The front of each foot of a 50 kg walking robot rests on two separate cushions, left and right of the centre line. We need that cushion.

It is glued under a flat aluminium plate 124 mm wide that ends 126 mm ahead of the ankle axis. The front corners are rounded to 40 mm. Stay at least 50 mm ahead of the axis and 3 mm off the centre line. A 2 mm rubber tread goes underneath. The heel already stands on a 5 mm cushion with the same tread, and the sole must stand level.

When the robot pushes off, about 500 N rests on the two together, and at worst on one alone. It should then give no more than 1.5 mm. The floor is indoor carpet. Twelve a year, please, from one drawing if you can.

A level sole fixes the thickness at 5 mm, so only the outline and the foam remain to choose.

Each cushion runs from 55 to 126 mm ahead of the ankle and from 5 to 62 mm off the centre line, with the plate's 40 mm corner at the front. Its area is about 3,700 mm². In microcellular polyurethane of about 0.6 MPa, 500 N on one cushion gives 0.135 / 0.6 × 5 = 1.1 mm. Shared by both it is half that.

The piece has no top or bottom: turned over, the left one becomes the right one. One laser-cut outline therefore serves all twelve, and no die is needed. It has no holes, since glue holds it over its whole face.

The model, in CadQuery:

```python
"""Toe cushion."""

import cadquery as cq

toe = 126
half = 62
cushion = 5
rib = 5
toe_r = 40
toe_pad = 55

t = cushion

pad = (
    cq.Workplane("XY", origin=(toe_pad, rib, -t / 2))
    .box(toe - toe_pad, half - rib, t, centered=False)
    .edges("|Z and >X and >Y")
    .fillet(toe_r)
)

result = pad
```
